- Insulates the rear face of a circuit board from a steel clamp spring pressed against it.
- Datum, mm: the spring's centre.
- Spring: a flat ring, 48 outside, with a 22 mm square window (corner radius 3) that must stay open. Four arms, 8 wide, leave the ring and bend away from the board from radius 28. Under load the ring's middle bows 0.9 away from the board.
- Memory chips stand on the board from 28.5 out, on all four sides.
- 180 N rests on the ring for the life of the card, at up to about 90 °C.
- At most 0.3 thick, since depth behind the board is short.
- Flame class V-0; 100,000 a year.

The film sees steady pressure and warmth but no movement. The ring's face is about 1,330 mm², so 180 N would press with only 0.14 MPa if it were spread evenly. But the ring bows, and bears mainly at the four arm roots. There 45 N rests on a strip 8 mm long and, by estimate, 1 mm wide, which makes about 5.6 MPa. Polycarbonate yields at roughly 40 MPa at 90 °C, so it carries this too. A thickness of 0.2 mm stays within the depth allowed.

The outline is a 51 mm square with 3 mm corners. It reaches 1.5 mm past the ring at the sides and stops 3 mm short of the memory chips. A round disc of the ring's size would end before the arms lift off. Toward the corners the square runs to about 34 mm from the centre, 6 mm past the point where the arms bend away.

The window repeats the spring's own, 22 mm square. Straight cuts and large radii suit a steel-rule die.

CAD program (FreeCAD, mm):

```python
"""Spring film."""

import FreeCAD as App
import Part
from FreeCAD import Vector

GPU_SIZE = 51
FILM_T = 0.2
SPRING_WINDOW = 22


def rounded_plate(size):
    plate = Part.makeBox(size, size, FILM_T, Vector(-size / 2, -size / 2, 0))
    corners = [
        e for e in plate.Edges
        if abs(e.Vertexes[0].Z - e.Vertexes[1].Z) > FILM_T / 2
    ]
    return plate.makeFillet(3, corners)


window = rounded_plate(SPRING_WINDOW)

film = rounded_plate(GPU_SIZE).cut(window)

result = film
Part.show(result)
```
